- Hinge-side upright of a glazed service hatch, 500 mm high.
- Datum: the stile's lower end, on its centre line.
- Pane: 5 mm acrylic, held along the inner edge.
- Top and bottom rails, 34 mm high and 20 thick, butt against the inner edge, centred at 17 and 483 mm. Each has an M5 thread in its end, 16 mm deep.
- Two hinges lie on the outer face. Their M6 countersunk screws are on the centre line at 76, 100, 400 and 424 mm and reach 7.5 mm in.
- The hinge pins are 20 mm from the centre line, in line with the frame's edge, and a 3 mm gap must remain to the frame.
- Load: a hatch of about 2 kg, centred 120 mm from the pins.
- Indoors. Two per machine, so 200 a year.

The pane needs a groove along its whole edge, and the rails are 34 × 20 mm, so I saw the stile from the same kind of aluminium door profile. The groove is 5.2 mm wide and 7 mm deep. With the pins 20 mm from the centre line, the 34 mm width leaves exactly the 3 mm gap.

The profile is hollow except for a web 10 mm wide down its middle. The details use that web. The M6 hinge threads are cut into it, 9 mm deep, not into a thin wall. A 4.2 mm core hole runs along the web, so the threads are whole for the first 7.9 mm, which covers the screws' 7.5 mm. The corner screws' counterbores are 12.5 mm deep, which takes them through the outer cavity to seat on the web. A 35 mm screw then enters the rail by 13.5 mm.

Hinge pull is small: 20 N × 120 / 324 gives about 7 N.

The model, in CadQuery:

```python
"""Hinge stile."""

import math
import cadquery as cq

SIDES = (-1, 1)
PITCH = {3: 0.5, 4: 0.7, 5: 0.8, 6: 1, 8: 1.25, 12: 1.75}
CLEARANCE = {3: 3.4, 4: 4.5, 5: 5.5, 6: 6.6, 8: 9, 12: 13}
COUNTERBORE = {3: 6.5, 4: 8, 5: 10, 6: 11, 8: 15}
PANE_T = 5
HATCH_H = 500
HATCH_BAR = 34
HATCH_T = 20
HATCH_GROOVE = 7
HINGE_SPREAD = 162
HINGE_BOLTS = 24

STILE_BOLTS = [(0, z) for z in (HATCH_BAR / 2, HATCH_H - HATCH_BAR / 2)]
HINGE_STILE_HOLES = [HATCH_H / 2 + i * HINGE_SPREAD + j * HINGE_BOLTS / 2 for i in SIDES for j in SIDES]


def point_length(d):
    """Height of a 118 degree drill point."""
    return d / 2 / math.tan(math.radians(59))


def tapped(m, depth):
    """A blind tapped hole with its pilot, from the rear face toward the front."""
    drill, deep = m - PITCH[m], depth + 3 * PITCH[m]
    rear = HATCH_T / 2
    return (
        cq.Workplane("XY")
        .polyline([
            (0, rear),
            (m / 2, rear),
            (m / 2, rear - depth),
            (drill / 2, rear - depth),
            (drill / 2, rear - deep),
            (0, rear - deep - point_length(drill)),
        ])
        .close()
        .revolve(360, (0, 0), (0, 1))
    )


def hatch_section():
    """The pane's groove opens toward +x."""
    return (
        cq.Sketch()
        .rect(HATCH_BAR, HATCH_T)
        .vertices()
        .fillet(1)
        .reset()
        .push([(HATCH_BAR / 2, 0)])
        .rect(2 * HATCH_GROOVE, PANE_T + 0.2, mode="s")
        .reset()
        .push([(-10, 0)])
        .rect(10, HATCH_T - 4, mode="s")
        .reset()
        .push([(10, s * 6.3) for s in SIDES])
        .rect(10, 3.4, mode="s")
        .reset()
        .circle(2.1, mode="s")
    )


section = hatch_section()
length = HATCH_H

part = cq.Workplane("XY").placeSketch(section).extrude(length)

# Counterbored stile bolts, from the outer edge
outer_edge = cq.Plane(origin=(-HATCH_BAR / 2, 0, 0), xDir=(0, -1, 0), normal=(-1, 0, 0))
part = (
    part.copyWorkplane(cq.Workplane(outer_edge))
    .pushPoints(STILE_BOLTS)
    .cboreHole(CLEARANCE[5], COUNTERBORE[5], 12.5)
)

# Hinge screws
hinge_hole = tapped(6, 9)
for z in HINGE_STILE_HOLES:
    part = part.cut(hinge_hole.translate((0, 0, z)))

result = part
```
